A cabinet door of about 11 kg hangs on two of these arms, 400 a year, each turning on an upright 8 mm shoulder screw with 10 mm of shoulder free for it. Seen from above, with the pivot as datum, the door is carried by a flat face 10.6 mm outward and 58 to 76 mm to one side. Between lies the fixed rim of the door opening, from 28 to 54 mm to that side and from 9.0 to 15.4 mm outward, which the arm must pass round at every angle. The door opens 98° and should then stop by itself against the rim's back. One arm may carry the whole 108 N.

A straight arm would run into the rim, so this one goes behind it: a spoke leads from the pivot into the cabinet, and an arc round the pivot leads back out to the door. Since the arc is centred on the pivot, its gap to the rim stays the same while the door turns. The rim's farthest corner is 56.1 mm from the pivot, and the arc's inner radius is 59.

The arc is 18 mm wide, so its end lands squarely on the door's face for welding. The spoke is 18 mm wide too. Set at the right angle, its flank lies flat on the rim's back, 9 mm from the pivot, when the door has turned 98°.

Laser-cut S235 plate of 9.53 mm fills the 10 mm shoulder with a little play. The full weight at 77 mm gives about 30 MPa. The eye is drilled to 8.3 mm.

CAD program (FreeCAD, mm):

```python
"""Hinge arm. A gooseneck round the frame's rim, which lifts the door straight off its seal. Its spoke stops on the frame's back."""

import FreeCAD as App
import Part
from FreeCAD import Vector

SHEET = 1.9
SWING = 98
SPACER = 4.76
FRAME = 6.35
STIFFENER = (18, 36, 9.53)
ARM = (59, 18, 9.53)
LOCK_DEPTH = SHEET + SPACER + FRAME  # from the door's face to the back of its frame
PIVOT_DEPTH = LOCK_DEPTH + ARM[1] / 2


def outline(*points):
    corners = [Vector(x, y, 0) for x, y in points]
    return Part.Face(Part.makePolygon(corners + corners[:1]))


(inner, width, thick), spoke_angle = ARM, 180 + SWING
outer, foot = inner + width, PIVOT_DEPTH - SHEET - STIFFENER[2]
end = App.Rotation(Vector(0, 0, 1), spoke_angle).multVec(Vector(2 * outer, 0, 0))

neck = outline((0, 0), (0, foot), (-2 * outer, foot), (-2 * outer, end.y), (end.x, end.y)).extrude(Vector(0, 0, thick))
neck = neck.cut(Part.makeCylinder(inner, thick))
spoke = Part.makeBox(2 * outer, width, thick, Vector(0, -width / 2, 0))
spoke = spoke.rotated(Vector(0, 0, 0), Vector(0, 0, 1), spoke_angle)

arm = neck.fuse(spoke).removeSplitter()
arm = arm.common(Part.makeCylinder(outer, thick))
arm = arm.fuse(Part.makeCylinder(width / 2 + 1, thick))
arm = arm.cut(Part.makeCylinder(8.3 / 2, thick))

result = arm.removeSplitter()
Part.show(result)
```
